A driverless truck carries its drive unit, battery and pump on two side decks, one left and one right, 40 a year. Positions are given ahead of the bulkhead's front face, then out from the centre line. The drive unit bolts down with M12 at 146 and 296, both 242 out, and pushes up with 2.9 kN a side. An M16 bolt at 154, 292 guides a castor spring that pushes up with as much as 1.4 kN. The battery tray takes M8 at 271 and 381, 312 out; the pump, on one side only, M8 at 24 and 124, 280 and 364 out. Scanner cables rise near 316, 352. A rib stands below at 217. An upright rail 32 mm wide stands against the outer edge at 297; the plane of its inner face is 401 out at the bulkhead and closes in 5 degrees.

Almost everything at the front screws into this piece from above, so it has to be its own nut. Plate of 12 mm S235 gives an M12 thread one diameter of depth, and makes loose nuts under a closed chassis unnecessary. It is laser cut, welded to rib, bulkhead and rail, and tapped M8, M12 and M16 afterwards, when heat can no longer move the threads.

The deck is 406 long. Its inner edge lies 205 out, just inside the rib, so the rib's weld has plate on both sides. The outer edge follows the plane of the rail's inner face.

A slot 60 x 20 with 9 mm corners passes the cables. Two windows, 70 x 85 and 60 x 105, remove plate between the bolt groups. The pump's holes are cut in both decks, so one flat shape, turned over, serves left and right.

The part in FreeCAD (millimetres):

```python
"""Deck, drawn for the pump's side: the bulkhead's front face lies at x = -284, ahead is -x, out is +y, and the underside is z = 0."""

import math
import FreeCAD as App
import Part
from FreeCAD import Vector

HOOD_REAR, HALF_WIDTH, DRAFT = -186, 425, 5  # the sides close in toward the nose
COVER_T = 4
NOSE_INSET = 5  # the front cover lies this far inside the body's outer face
LINING = NOSE_INSET + COVER_T
WALL_X = -280
WALL_T = 4
WALL_FRONT = WALL_X - WALL_T
RIB_FRONT = -690
DECK_T = 12
DECK_INNER = 205
RAIL_T = 6
STEER_X = -505
PLATE_BOLTS = (150, 484)
CASTOR_Y = 292
SPRING_X = -438
SPRING_BOLT = 16
TRAY_BOLTS = [(-665, 312), (-555, 312)]
PUMP_AT = (-358, 322)
PUMP_BOLTS = (100, 84)
DECK_WAY, DECK_WAY_SIZE = (-600, 352), (60, 20, 9)  # cable opening: length, width, corner
SIDES = (-1, 1)


def grid(size, at=(0, 0)):
    """The four corners of a hole pattern."""
    return [(at[0] + a * size[0] / 2, at[1] + b * size[1] / 2) for a in SIDES for b in SIDES]


def holes(d, points):
    """Round holes through the deck."""
    return [Part.makeCylinder(d / 2, DECK_T, Vector(x, y, 0)) for x, y in points]


def window(x0, x1, y0, y1, r):
    """An opening with round corners through the deck."""
    box = Part.makeBox(x1 - x0, y1 - y0, DECK_T, Vector(x0, y0, 0))
    return box.makeFillet(r, [e for e in box.Edges if e.BoundBox.ZLength > DECK_T / 2])


def cable_way(at, size):
    """An opening for cables through the deck."""
    length, width, r = size
    return window(at[0] - length / 2, at[0] + length / 2, at[1] - width / 2, at[1] + width / 2, r)


def side_y(x, inset=0):
    """Half the body's width at x."""
    return HALF_WIDTH + (x - HOOD_REAR) * math.tan(math.radians(DRAFT)) - inset / math.cos(math.radians(DRAFT))


edge = LINING + RAIL_T
nose_corner = Vector(RIB_FRONT, side_y(RIB_FRONT, edge), 0)
outline = Part.makePolygon([
    Vector(RIB_FRONT, DECK_INNER, 0),
    Vector(WALL_FRONT, DECK_INNER, 0),
    Vector(WALL_FRONT, side_y(WALL_FRONT, edge), 0),
    nose_corner,
    Vector(RIB_FRONT, DECK_INNER, 0),
])
deck = Part.Face(outline).extrude(Vector(0, 0, DECK_T))
middle = nose_corner + Vector(0, 0, DECK_T / 2)
deck = deck.makeFillet(30, [e for e in deck.Edges if (e.CenterOfMass - middle).Length < 0.01])

cuts = holes(12, [p for p in grid(PLATE_BOLTS, (STEER_X, 0)) if p[1] > 0])
cuts += holes(SPRING_BOLT, [(SPRING_X, CASTOR_Y)])
cuts += holes(8, TRAY_BOLTS + grid(PUMP_BOLTS, PUMP_AT))
cuts.append(cable_way(DECK_WAY, DECK_WAY_SIZE))
cuts.append(window(-535, -465, 270, 355, 15))
cuts.append(window(PUMP_AT[0] - 30, PUMP_AT[0] + 30, 270, 375, 15))

result = deck.cut(cuts)
Part.show(result)
```
